Each end of a truck chain binder needs a hook that grabs the chain at any link and holds it there without sliding.

- Chain: 10 mm wire at 30 mm pitch, and 13 mm wire. One link enters edgewise; the next lies crosswise and must bear on the hook. The chain must reach the bottom of its seat.
- Link: the hook hangs on a closed link of 18 mm round bar, 24 mm wide inside, and must swing in it.
- Pull 40.9 kN between link and chain. No yielding at 1.5 times, no break below 3 times, and each hook is proof loaded at twice.
- The chain size must be marked on it.
- Thrown on decks, in mud and road salt.
- Make 60,000 a year.

For a thick, highly bent shape in these numbers I choose a drop forging in 42CrMo4, parted on the mid-plane, then tempered and zinc plated. Steel this strong can crack from the hydrogen that plating leaves in it, so the hooks must be baked at about 200 °C promptly after plating.

The slot is 16 mm wide with nearly parallel walls. It takes 13 mm wire edgewise and stops the crosswise link. The short-pitched 10 mm chain is the harder fit, because its neighbouring links crowd the slot's walls. The faces therefore fall toward the tip, to about 17 mm thick there, and carry wide bevels round the slot.

Beside the seat the pull bends the hook open, so the section there is about 38 mm deep and the faces rise toward it. This throat is the weak place: an estimated 1,010 MPa at 1.5 times the load, against a yield of about 1,070 MPa, still to be tested. At the proof load the same estimate gives about 1,350 MPa, so the innermost 1 to 2 mm of the throat will yield there and the slot may open slightly. The test must therefore measure the slot before and after a proof load.

The eye is 20 mm thick, inside the link's 24 mm. Its 20 mm hole flares to both faces on a 12 mm radius, so the 18 mm bar can swing without riding on an edge. A sunk panel on each face takes the size mark.

CAD program (FreeCAD, mm):

```python
"""Grab hook."""

import FreeCAD as App
import Part
from FreeCAD import Vector
from math import acos, atan2, cos, hypot, pi, radians, sin, sqrt, tan

SLOT_W, SEAT = 16, (-20.5, -44)  # takes 3/8 to 1/2 inch NACM chain edgewise
HOOK = [(0, 0, 23, 4),  # eye
        (*SEAT, -SLOT_W / 2, 6.5),  # seat
        (-41, -19.5, 6, 3.5),  # tip
        (-13, -51.5, 36, 7.5),  # belly
        (21.5, -23, -8, 4)]  # waist
HOOK_T, HOOK_WEDGE, HOOK_TAPER = 20, 2.5, 3  # thickness at the eye, and both slopes
HOOK_BEVEL = [(0, 0), (0.27, 0.55), (1, 1)]  # shares of the bevel's width and of the half thickness
HOOK_HOLE, HOOK_FLARE = 20, 12
MARK_CENTRE, MARK_R, MARK_FROM, MARK_ARC = (-16, -48.5), 22, -114, 88  # sunk panel for the size mark
MARK_W, MARK_DEPTH, MARK_DRAFT = 13.5, 1.2, 30
DIMPLE_AT, DIMPLE_R, DIMPLE_DEPTH = (0.5, -29), 3, 0.8

X, Y, Z = Vector(1, 0, 0), Vector(0, 1, 0), Vector(0, 0, 1)


def on(circle, angle):
    return Vector(circle[0] + circle[2] * cos(angle), circle[1] + circle[2] * sin(angle), 0)


def outline(plane, circles):
    """The wire of arcs and their common tangents, anticlockwise round the circles."""
    def normal(a, b):
        dx, dy = b[0] - a[0], b[1] - a[1]
        return atan2(dy, dx) - acos((a[2] - b[2]) / hypot(dx, dy))

    edges = []
    for before, circle, after in zip(circles[-1:] + circles, circles, circles[1:] + circles):
        start, end, way = normal(before, circle), normal(circle, after), 1 if circle[2] > 0 else -1
        middle = start + way * (way * (end - start) % (2 * pi)) / 2
        a, b, c, d = [plane.multVec(point) for point in (
            on(circle, start), on(circle, middle), on(circle, end), on(after, end))]
        edges += [Part.Arc(a, b, c).toShape(), Part.makeLine(c, d)]
    return Part.Wire(edges)


def level(share):
    return (App.Placement(Vector(0, 0, share * HOOK_T / 2), App.Rotation(X, -share * HOOK_WEDGE))
            * App.Placement(Vector(0, 0, 0), App.Rotation(Y, -share * HOOK_TAPER)))


hook = Part.makeLoft(
    [outline(level(up), [(x, y, r - inset * bevel) for x, y, r, bevel in HOOK]) for inset, up in HOOK_BEVEL],
    True, False, False, 8)

top = MARK_W / 2
floor = top - MARK_DEPTH * tan(radians(MARK_DRAFT))
section = Part.makePolygon([
    Vector(MARK_R - top, 0, 0),
    Vector(MARK_R + top, 0, 0),
    Vector(MARK_R + floor, 0, -MARK_DEPTH),
    Vector(MARK_R - floor, 0, -MARK_DEPTH),
    Vector(MARK_R - top, 0, 0)])
end = Part.makeCone(floor, top, MARK_DEPTH, Vector(MARK_R, 0, -MARK_DEPTH), Z, 180)
mark = Part.Face(section).revolve(Vector(0, 0, 0), Z, MARK_ARC).fuse([
    end.rotated(Vector(MARK_R, 0, 0), Z, 180),
    end.rotated(Vector(0, 0, 0), Z, MARK_ARC)])
mark.Placement = level(1) * App.Placement(Vector(*MARK_CENTRE, 0), App.Rotation(Z, MARK_FROM))
dimple = Part.makeSphere(DIMPLE_R, level(1).multVec(Vector(*DIMPLE_AT, DIMPLE_R - DIMPLE_DEPTH)))
hook = hook.cut(mark).cut(dimple)
hook = hook.fuse(hook.mirror(Vector(0, 0, 0), Z))

half = HOOK_FLARE - 0.5
rim = HOOK_HOLE / 2 + HOOK_FLARE - sqrt(HOOK_FLARE ** 2 - half ** 2)
flare = Part.Arc(Vector(rim, 0, -half), Vector(HOOK_HOLE / 2, 0, 0), Vector(rim, 0, half)).toShape()
sides = Part.makePolygon([
    Vector(rim, 0, half),
    Vector(0, 0, half),
    Vector(0, 0, -half),
    Vector(rim, 0, -half)])
hole = Part.Face(Part.Wire([flare] + sides.Edges)).revolve(Vector(0, 0, 0), Z, 360)

result = hook.cut(hole).removeSplitter()
Part.show(result)
```
